A spring-loaded locking pin stands up through the flat top of a steel block, and a hand-thrown cam has to lift it by 16 mm and keep it there. The pin's stem is 12 mm across; a 6 mm cross hole lies 10 mm above the block when the pin is down, and the stem ends 7 mm above that hole. The spring pulls with up to 30 N. A ball knob on an M10 stem moves the cam through half a turn and must stay outside the block's side, 29 mm from the pin's axis. The lifter needs one, so 400 a year, for dusty workshops.

Two flats at different distances from the cross pin do the job. The lower one is 10 mm away and lets the locking pin down; the opposite one is 26 mm away, and the difference is the 16 mm lift. On its way over, the cam rides on a rounded corner 26.8 mm from the cross pin. The spring must give 0.8 mm before the cam can fall back, so it stays where it is put.

The body is 35 x 36 x 26 mm, milled from C45 and hardened to 30 HRC against wear at its corners. A 12.6 mm slot, open at one side, takes the stem. It ends 13 mm past the cross hole: at half throw the stem's upper end points that way and reaches about 9 mm. The 13 mm of solid metal left beyond the slot holds the M10 thread for the knob, on the side that faces away from the slot.

CAD program (OpenSCAD, mm):

```openscad
// Index cam. Thrown over on to its other flat, it keeps the locking pin lifted.
//
// The origin is the middle of the cross hole, 10 mm above the block when the pin is down; z points up.

$fn = 96;

CAM_LEFT = 9;
CAM_RIGHT = 26;
CAM_LOW = 10;
CAM_HIGH = 26;
CAM_W = 26;
CAM_R = 3;
CAM_SLOT = 12.6;
CAM_SLOT_END = 13;
CAM_STEM_Z = 15;
CAM_PIN_D = 6;
eps = 0.1;

module profile() {
    offset(r = CAM_R) offset(delta = -CAM_R)
        translate([-CAM_LEFT, -CAM_LOW])
            square([CAM_LEFT + CAM_RIGHT, CAM_LOW + CAM_HIGH]);
}

difference() {
    rotate([90, 0, 0])
        linear_extrude(height = CAM_W, center = true)
            profile();

    // slot, open to the left, top and bottom
    translate([CAM_SLOT_END - 2 * CAM_RIGHT, -CAM_SLOT / 2, -2 * CAM_HIGH])
        cube([2 * CAM_RIGHT, CAM_SLOT, 4 * CAM_HIGH]);

    // cross hole
    rotate([90, 0, 0])
        cylinder(d = CAM_PIN_D + 0.1, h = CAM_W + 2 * eps, center = true);

    // stem hole, from the right into the slot
    translate([CAM_RIGHT, 0, CAM_STEM_Z])
        rotate([0, 90, 0])
            cylinder(d = 10, h = 2 * CAM_RIGHT, center = true);
}
```
